- Job: the front wheel that turns a rubber track round and keeps it in line.
- Datum: the wheel's mid-plane and axis.
- Track: a flat inner face with two rows of guide horns, which together reach 23 mm to each side of the mid-plane and stand 15 mm high.
- Bearings: two sealed 6004 (20 × 42 × 12), from 32 to 44 mm each side of the mid-plane. Each sits in a corrugated spring ring that measures 44 mm outside when free.
- Room: a fork with legs 56.5 mm to each side and its back 95 mm behind the axis. On the mid-plane, the end of an M12 screw comes within 56 mm of the axis.
- Load: 1.5 kN radially from the track, at up to 1.1 m/s.
- Mud, grit and water; no greasing. The wheel may reach 70 °C in the sun.
- 80 a year.

Grit and water without grease suit acetal, which doesn't rust and is quick to turn from a slug. A mould would not pay at 80 a year.

- **Rims.** The wheel is 140 mm across and 90 mm wide. Two 19 mm rims carry the track on either side of the horns. The groove between them is 52 mm wide and 18 mm deep, which leaves the horns 3 mm at each side and at the tips. Its floor, 52 mm from the axis, also clears the screw's end by 4 mm.
- **Bearing seats.** Acetal grows more than steel: about 0.2 mm on this diameter by 70 °C. A plain press fit would loosen. The seats are bored to 43.7 mm, so the spring rings are squeezed by 0.3 mm and still grip when warm. The 38 mm bore between the seats leaves a shoulder for each bearing.
- **Weight.** Six 20 mm holes on a 74 mm circle take out about 240 g. They leave 5 mm of material to the seats and to the groove.

CAD program (CadQuery, mm):

```python
"""Idler."""

import cadquery as cq

IDLER_D = 140
WHEEL_W = 90
GROOVE_W, GROOVE_DEPTH = 52, 18  # clears the horns
WHEEL_BORE, WHEEL_SEAT, WHEEL_SEAT_DEPTH = 38, 43.7, 13
IDLER_HOLES, IDLER_HOLE, IDLER_HOLE_PCD = 6, 20, 74


def half_section(corners):
    """A turned piece's half section, from (diameter, z) corners."""
    return cq.Workplane("XZ").polyline([(d / 2, z) for d, z in corners]).close()


def wheel_section(d):
    """Two rims that straddle the track's horns, with a bearing seat under each."""
    end, groove, seat, root = WHEEL_W / 2, GROOVE_W / 2, WHEEL_W / 2 - WHEEL_SEAT_DEPTH, d - 2 * GROOVE_DEPTH
    half = [(WHEEL_BORE, seat), (WHEEL_SEAT, seat), (WHEEL_SEAT, end - 0.5), (WHEEL_SEAT + 1, end), (d - 4, end), (d, end - 2), (d, groove), (root, groove)]
    return half_section(half + [(across, -z) for across, z in half[::-1]])


holes = (
    cq.Workplane("XY")
    .polarArray(IDLER_HOLE_PCD / 2, 0, 360, IDLER_HOLES)
    .circle(IDLER_HOLE / 2)
    .extrude(WHEEL_W, both=True)
)

result = wheel_section(IDLER_D).revolve(360, (0, 0, 0), (0, 1, 0)).cut(holes)
```
